When a car's wheel hits a pothole, a foam stop on the damper's rod lands on the top of the damper. This part takes the blow. Heights are from the top of the tube.

- Tube: 50 mm outside, its rim rolled in with a 3.75 mm outer radius to a 38 mm opening. A groove 4 mm wide and 0.5 mm deep lies 11 mm down.
- In the opening, 1.5 mm down, lies a steel washer that can take the load. The rim should be spared.
- A rubber seal stands on the washer, up to 26 mm across, and reaches 1.5 mm above the tube. It must not be touched.
- Foam: lands between 27 and 40 mm diameter with up to 4.4 kN.
- A boot with a 55 mm bore passes outside.
- It has to go on by hand force and stay on.
- Wet and gritty; 200,000 a year.

The foam's load belongs on the washer, so the cap gets a foot that reaches 1.5 mm down through the rim's opening. The foot bears between about 27 and 36 mm diameter: 4,400 N / 437 mm² = 10 MPa, which polypropylene stands. The top also lies on the rim, which rests on the washer itself. The 27 mm hole clears the seal, and the 2 mm thick top keeps the foam off it.

A skirt reaches 16 mm down the tube. Inside it a bead stands in 0.45 mm past the tube's surface. Pushing the cap on spreads the skirt by that much, then the bead drops into the groove. It slopes gently below, to ride on easily, and at 45° above, to hold.

With an unbroken skirt the cap would not go on by hand. About 10 mm of the skirt's height would stretch with the bead by 0.45 / 25 = 1.8%, at 1,000 MPa × 1.8% = 18 MPa, and grip the tube with 2π × 18 × 1.5 × 10 = 1.7 kN; slope and friction make about 0.3 of that the push, 500 N, where a hand gives 100 to 150 N. So twelve slots, 1.5 mm wide, run 13 mm up from the skirt's lower edge. Each finger, 12 mm wide and 7 mm long to the bead, then bends with 3 × 1,000 × 3.4 × 0.45 / 7³ = 13 N, and the push falls to 12 × 13 × 0.3 = 47 N.

Injection moulding gives all this in one shot. The bead stands in 0.65 mm from the bore above it, and a square upper side would lock the cap on the mould's core. So that side slopes at 45°, up and outward from the bead's edge: the cap strips off the core, the bead clears the groove's upper edge by 0.15 mm, and pulling the cap off the tube still takes about 12 × 13 × 1.5 = 230 N. The skirt is about 1.5 mm thick with slight draft. At 53.5 mm outside it passes the boot.

CAD program (CadQuery, mm):

```python
"""Bumper cap."""

import cadquery as cq

EDGE = 0.5
TUBE_D = 50
RIM_T, RIM_BORE = 1.5, 38  # rolled rim
RIM_R = 1.5 * RIM_T
SNAP_AT, SNAP_W, SNAP_H = 11, 4, 0.5
BUMPER_D, BUMPER_T, BUMPER_H, BUMPER_HOLE = 53.5, 2, 16, 27
SLOTS, SLOT_W, SLOT_H = 12, 1.5, 13  # the fingers between them bend, so the cap goes on by hand

bore, r, hole, pad = TUBE_D / 2 + 0.05, BUMPER_D / 2, BUMPER_HOLE / 2, RIM_BORE / 2 - EDGE
bead, ledge = bore - SNAP_H, SNAP_W / 2 - SNAP_AT - 0.6

section = cq.Sketch().polygon([
    (hole, BUMPER_T), (hole + 0.1, -RIM_T), (pad - EDGE, -RIM_T), (pad, 0),  # this pad stands on the seal washer
    (bore, 0), (bore + 0.15, ledge + SNAP_H + 0.15), (bead, ledge), (bead + 0.05, -SNAP_AT), (bore + 0.2, -SNAP_AT - SNAP_W / 2),  # snap bead, 45 degrees above to strip off the core
    (bore + 0.25, -BUMPER_H), (r, -BUMPER_H), (r - 0.3, BUMPER_T), (hole, BUMPER_T),
])
for corner, radius in (((r, BUMPER_T), RIM_R + RIM_T + 1), ((bore, 0), RIM_R + RIM_T - EDGE), ((pad, 0), 0.5)):
    section = section.reset().vertices(cq.selectors.NearestToPointSelector((*corner, 0))).fillet(radius)
section = section.reset()

result = cq.Workplane("XZ").placeSketch(section).revolve(360, (0, 0, 0), (0, 1, 0))
slots = cq.Workplane("XY", origin=(0, 0, SLOT_H - BUMPER_H)).polarArray(r, 180 / SLOTS, 360, SLOTS).rect(r / 2, SLOT_W).extrude(-BUMPER_H)
result = result.cut(slots)
```
